An engine fan runs under a sheet metal shroud. Above the fan's cowl there is still an opening toward the radiator, and a hand at the radiator's cap could reach the blades through it. This part closes it.
- Heights are from the fan's axis. The cowl's top is at 216 mm and is flat to 186 mm off centre. From there its corners slope down, 7 to 8 mm inside the shroud's slope.
- The shroud's inside slopes from 228 mm off centre at a height of 182 mm to 125 mm off centre at 298 mm, on both sides. It is flat above, with bends of 3 mm inside radius.
- A 32 mm coolant hose passes through on the centre line at 234 mm. The shroud's front sheet has a closed 42 mm hole for it. This part is fixed to the shroud and must lift off upward past the hose.
- No load beyond vibration and a leaning hand.
- 150 a year.

The opening is a trapezium, so the part is one too: flat DC01 sheet, 2 mm thick, laser-cut and not folded. It is 392 mm wide at the foot, 250 mm at the top and 80 mm high. The slanted edges follow the shroud's inside, to be welded there, and the top corners have a 3 mm radius to sit in its bends.

The foot stops at 218 mm, 2 mm above the cowl. That gap is too narrow for a finger, and it lets the shroud come off without scraping. Past 186 mm off centre, where the cowl slopes down, a slot of 7 to 8 mm stays open beside the shroud. A fingertip may enter it, but the blades are more than 80 mm away, which is what ISO 13857 asks for slots of 8 to 10 mm.

The hose gets a slot instead of a hole. It is 36 mm wide, which leaves 2 mm round the hose, and it is open at the foot. This sheet can then be lifted straight up past the hose. Once welded in, it can't: the shroud's front sheet closes round the same hose, so the hose must come off before the shroud is lifted.

The model, in CadQuery:

```python
"""Shroud back."""

import cadquery as cq

TUB_Y = 225
COOLANT_HOSES = [(0, 924), (160, 490)]  # (y, z)
PANEL_Y = TUB_Y + 3
COWL = [(TUB_Y - 2, 458), (TUB_Y - 2, 864), (186, 904)]
SHROUD = [(PANEL_Y, 456), (PANEL_Y, 872), (125, 988)]
SKIN_T = 2


def both(half):
    """The whole outline from its half on one side of the upright centre line."""
    return [*half, *[(-y, z) for y, z in reversed(half)]]


def make_shroud_back():
    """It closes the shroud above the cowl, so that no finger reaches the fan from the radiator's cap.
    Drawn flat, with y upward; the fan's axis is at y = 690."""
    (y0, z0), (y1, z1), foot = *SHROUD[1:], COWL[2][1] + 2 * SKIN_T
    slot = (
        cq.Workplane("XY")
        .pushPoints([(0, COOLANT_HOSES[0][1] - 20)])
        .slot2D(76, 36, 90)
        .extrude(SKIN_T)
    )
    return (
        cq.Workplane("XY")
        .polyline(both([(y0 + (y1 - y0) * (foot - z0) / (z1 - z0), foot), (y1, z1)]))
        .close()
        .extrude(SKIN_T)
        .edges("|Z")
        .edges(">Y")
        .fillet(3)
        .cut(slot)
    )


result = make_shroud_back()
```
